- Takes a small servo's drive from a mitre gear to a belt pulley, inside a robot's forearm.
- Datum: the point where the two gears' axes cross.
- Mitre gear: bore 8 with a 3 mm keyway, from about 8 to 20. A shim, 0.5 thick as fitted, lies between it and the nearer bearing and sets the mesh.
- Two bearings, 8 x 22 x 7, at 20.5 to 27.5 and 36.5 to 43.5. They must be kept apart along the shaft.
- Pulley: bore 8 with a 3 mm keyway, from 45 to 60, overhung.
- Gear and pulley each have a set screw that presses on the key and holds them along the shaft.
- Torque: up to 1.0 N m, reversing. Belt pull: allow 150 N. Speed: up to 3,400 rpm.
- Gear and bearings are packed for life in grease.
- 1,600 a year, two per robot.

Everything on this shaft has a bore of 8, so it is one diameter with a collar in the middle. The collar is 11 across and 9 long, from 27.5 to 36.5, and sets the two bearings apart. The rest is 7.97, so gear, bearings and pulley slide on by hand and no seat needs grinding; the bearings are bonded.

It is 52 long, turned from 42CrMo4 bar in collets. Two keyseats for 3 x 3 x 8 keys are milled 2 deep, on the same side.

The belt pulls 12.5 mm outside the nearer bearing's centre: 150 x 12.5 = 1.9 N m, about 38 MPa in the 8 mm shaft. At a keyseat about 6 mm of depth remains, where 1.0 N m gives roughly 24 MPa in torsion. Both leave room for the keyseats' notch effect under reversing load.

CAD program (build123d, mm):

```python
"""Cross shaft."""

from functools import cache
from build123d import *

SLIP = 0.03
SHIM = 0.5
SMALL_BEARING = (8, 22, 7)
BELT_Y = 77.5
MOTOR_Y = 25
GEAR_BACK = 20
PULLEY_Y = 70
LIP_Y = 68.5
SMALL_KEY = (3, 8)
GEAR_KEY_Z = 14.5
Y = Vector(0, 1, 0)
Z = Vector(0, 0, 1)


def outline(*points):
    """A polygon; a third number rounds that corner."""
    with BuildSketch() as sketch:
        Polygon(*[p[:2] for p in points], align=None)
        for x, y, radius in (p for p in points if p[2:] > (0,)):
            fillet(sketch.vertices().sort_by_distance((x, y, 0))[0], radius)
    face = sketch.sketch.face()
    return face if face.normal_at().Z > 0 else -face


def spun(*points, at=Pos()):
    """A body of revolution from (radius, z) corners."""
    with BuildPart() as part:
        with BuildSketch(Plane.XZ):
            add(outline(*points))
        revolve(axis=Axis.Z)
    return part.part.moved(at)


def feature(part, kind, places, cutter, **sizes):
    places = places if isinstance(places, list) else [places]
    add([cutter.moved(at) for at in places], mode=Mode.SUBTRACT)
    vars(part).setdefault("features", []).append(dict(kind=kind, places=places, **sizes))


def finished(part):
    piece = part.part
    piece.features, piece.profile = vars(part).get("features", []), vars(part).get("profile")
    return piece


def slotted(part, at, length, width, depth, through=False):
    """A keyseat or adjusting slot along x of the place, length over all."""
    with BuildPart() as cutter:
        with BuildSketch(Plane.XY.offset(-depth)):
            SlotOverall(length, width)
        extrude(amount=depth + 0.01)
    feature(part, "slot", at, cutter.part, length=length, width=width, depth=depth, through=through)


def turned(part, *points):
    """Revolves (diameter, z) corners about Z; a third number chamfers that corner."""
    corner = [Vector(p[0] / 2, p[1]) for p in points]
    part.profile = []
    for k, p in enumerate(points):
        ends = [corner[k] + (corner[n] - corner[k]).normalized() * p[2] for n in (k - 1, (k + 1) % len(points))] if len(p) > 2 else [corner[k]]
        part.profile += [(round(e.X, 4), round(e.Y, 4)) for e in ends]
    add(spun(*part.profile))


def keyseat(shaft, key):
    return Plane((0, shaft / 2, key[2]), x_dir=Z, z_dir=Y).location


SMALL_SHAFT = SMALL_BEARING[0] - SLIP


def small_keyseat(z):
    return Rot(0, 0, -90) * keyseat(SMALL_BEARING[0], (*SMALL_KEY, z))


PULLEY_L = 15
SMALL_W = SMALL_BEARING[2]
COLLAR_D = 11


def pulley_shaft(part, y, *inner_end):
    """A shaft whose collar ends at the bearing behind its pulley; y: where its origin lies across the forearm."""
    collar, end = inner_end[-1][1], PULLEY_Y + PULLEY_L - y
    turned(part, *inner_end, (COLLAR_D, collar), (COLLAR_D, LIP_Y - SMALL_W - y), (SMALL_SHAFT, LIP_Y - SMALL_W - y), (SMALL_SHAFT, end, 0.4), (0, end))
    slotted(part, small_keyseat(BELT_Y - y), *SMALL_KEY[::-1], 2)


def gear_shaft(y, bearing_z):
    with BuildPart() as part:
        pulley_shaft(part, y, (0, 8), (SMALL_SHAFT, 8, 0.4), (SMALL_SHAFT, bearing_z + SMALL_W))
        slotted(part, small_keyseat(GEAR_KEY_Z), *SMALL_KEY[::-1], 2)
    return finished(part)


@cache
def make_cross_shaft():
    return gear_shaft(MOTOR_Y, GEAR_BACK + SHIM)


result = make_cross_shaft()
```
